A drone's flight controller must be kept from the shaking of its rotors, which turn 38 times a second in an empty hover and 67 times at full power. The controller weighs 75 g, has a flat base of 94 x 44 mm, and is stuck down with foam tape. Below it stand four gel mounts, 10 mm across with M3 threads on top, 40 mm to each side and 26 mm fore and aft of the centre; each gives 0.6 N/mm upright and 0.2 N/mm sideways. Design the piece between them, 100 a year.

Tray and controller swing together on the mounts, so the tray's mass helps set the frequency, and the tray itself must be stiff beside soft gel. A flat plate of 1.5 mm 6061 does both. It is laser-cut, tumbled and anodised, with no bends and no tool to pay for.

The plate is 100 x 66 mm, which leaves 10 mm from the hole centres to the long ends and 7 mm to the sides. Four 3.4 mm holes take the mounts' screws. A window of 50 x 24 mm lightens the middle and leaves a broad rim for the tape.

The plate weighs about 22 g, so 97 g rides on 4 x 0.6 = 2.4 N/mm. That swings at 25 Hz upright and about 14 Hz sideways, both below the slowest rotor's 38 Hz.

The part in build123d (millimetres):

```python
"""Pilot tray."""

import functools
from build123d import *

BAY_T = 1.5
PILOT_TRAY = (100, 66)
DAMPER_AT = (40, 26)
CLEAR = {3: 3.4, 4: 4.5, 5: 5.5}


def four(x, y, y0=0):
    return [(i * x, y0 + j * y) for j in (-1, 1) for i in (-1, 1)]


@functools.cache
def make_pilot_tray():
    with BuildPart() as tray:
        with BuildSketch():
            RectangleRounded(*PILOT_TRAY, 8)
            RectangleRounded(50, 24, 6, mode=Mode.SUBTRACT)
            with Locations(*four(*DAMPER_AT)):
                Circle(CLEAR[3] / 2, mode=Mode.SUBTRACT)
        extrude(amount=BAY_T)
    return tray.part


result = make_pilot_tray()
```
